A truck's plastic front cover is screwed only at its foot. At the upper left corner it should simply drop into place and hang there, with nothing visible from outside.

Datum: centre of a 13 mm hole in a level steel lug, at the lug's top face. The lug is 6 mm thick.

- The cover is 4 mm ABS. Its inner face is upright, 27 mm outboard of the hole. It is curved with a radius of 166 mm about a point 133 inboard and 43 to the rear; from 8 mm behind the hole rearward it runs on straight.
- The cover can be raised 13 mm for fitting.
- Hold the corner against an outward pull of 100 N, and carry half of the cover's 2 kg.
- No holes in the cover.
- Indoors. 150 a year.

With no holes allowed, the hook has to be glued, and ABS on ABS bonds well. The gluing face must match a curved wall, which a printer makes as easily as a flat one; 150 pieces a year do not call for a mould.

The body is a block 26 mm wide and 22 high that reaches from the cover to beyond the hole. Its outer face follows the cover's inside with 0.1 mm for the glue. Its flat underside rests on the lug and carries the weight. Below it a 12 mm peg goes down 12 mm, through the lug and 6 beyond, and still lifts out within the 13 mm. Its tapered end finds the hole, which leaves half a millimetre of play all round.

It is printed peg up, so nothing overhangs. The layers then lie across the peg, the weak way. But 100 N acting as much as 6 mm down bends it with only 3.5 MPa.

The model, in FreeCAD:

```python
"""Left hook, drawn in its place on the truck: the centre of the lug's hole, at the lug's top face, is at (-370, -536, 590). Outboard is toward -x, the rear toward +y, and z is up."""

import math
import FreeCAD as App
import Part
from FreeCAD import Vector

HALF = 425  # half the width
FLANK_Y = -425  # the flank turns in here
FLANK_ANGLE = 12
FLANK_L = 225
CORNER_R = 170
BOW_ANGLE = 8
COVER_T = 4
HOOK_AT = (370, -536)
HOOK_Z = 590


def sin(a):
    return math.sin(math.radians(a))


def cos(a):
    return math.cos(math.radians(a))


def polar(centre, r, a):
    """The point at a distance and an angle from a centre, seen from above."""
    return centre + Vector(r * cos(a), r * sin(a), 0)


def span(size, middle=0):
    return middle - size / 2, middle + size / 2


CORNER = (HALF - FLANK_L * sin(FLANK_ANGLE), FLANK_Y - FLANK_L * cos(FLANK_ANGLE))

side = -1

x, y = HOOK_AT
y0, y1 = span(26, y)
inner = side * (x - 11)

# The body's rounded corner, moved inward to clear the cover
half_turn = (90 - BOW_ANGLE - FLANK_ANGLE) / 2
centre = polar(Vector(side * CORNER[0], CORNER[1], HOOK_Z), CORNER_R / cos(half_turn), FLANK_ANGLE + half_turn)
r = CORNER_R - (COVER_T + 0.1)
flank_a = 180 + FLANK_ANGLE
front_a = 180 + math.degrees(math.asin((centre.y - y0) / r))
flank_end = polar(centre, r, flank_a)
front = polar(centre, r, front_a)

# Rounding between the flank and the hook's rear face
round_r = 2
round_y = y1 - round_r
round_x = flank_end.x + (round_r - (round_y - flank_end.y) * sin(FLANK_ANGLE)) / cos(FLANK_ANGLE)
round_c = Vector(round_x, round_y, HOOK_Z)
rear = polar(round_c, round_r, 90)
flank_start = polar(round_c, round_r, flank_a)

# Inner corners
inner_r = 4
c0 = Vector(inner - inner_r, y0 + inner_r, HOOK_Z)
c1 = Vector(inner - inner_r, y1 - inner_r, HOOK_Z)

profile = Part.Wire([
    Part.LineSegment(front, polar(c0, inner_r, -90)).toShape(),
    Part.Arc(polar(c0, inner_r, -90), polar(c0, inner_r, -45), polar(c0, inner_r, 0)).toShape(),
    Part.LineSegment(polar(c0, inner_r, 0), polar(c1, inner_r, 0)).toShape(),
    Part.Arc(polar(c1, inner_r, 0), polar(c1, inner_r, 45), polar(c1, inner_r, 90)).toShape(),
    Part.LineSegment(polar(c1, inner_r, 90), rear).toShape(),
    Part.Arc(rear, polar(round_c, round_r, (90 + flank_a) / 2), flank_start).toShape(),
    Part.LineSegment(flank_start, flank_end).toShape(),
    Part.Arc(flank_end, polar(centre, r, (flank_a + front_a) / 2), front).toShape(),
])
hook = Part.Face(profile).extrude(Vector(0, 0, 22))

# Pin with a chamfered tip
pin = Part.makeCylinder(6, 10, Vector(side * x, y, HOOK_Z - 10))
tip = Part.makeCone(4, 6, 2, Vector(side * x, y, HOOK_Z - 12))

result = hook.multiFuse([pin, tip]).removeSplitter()
Part.show(result)
```
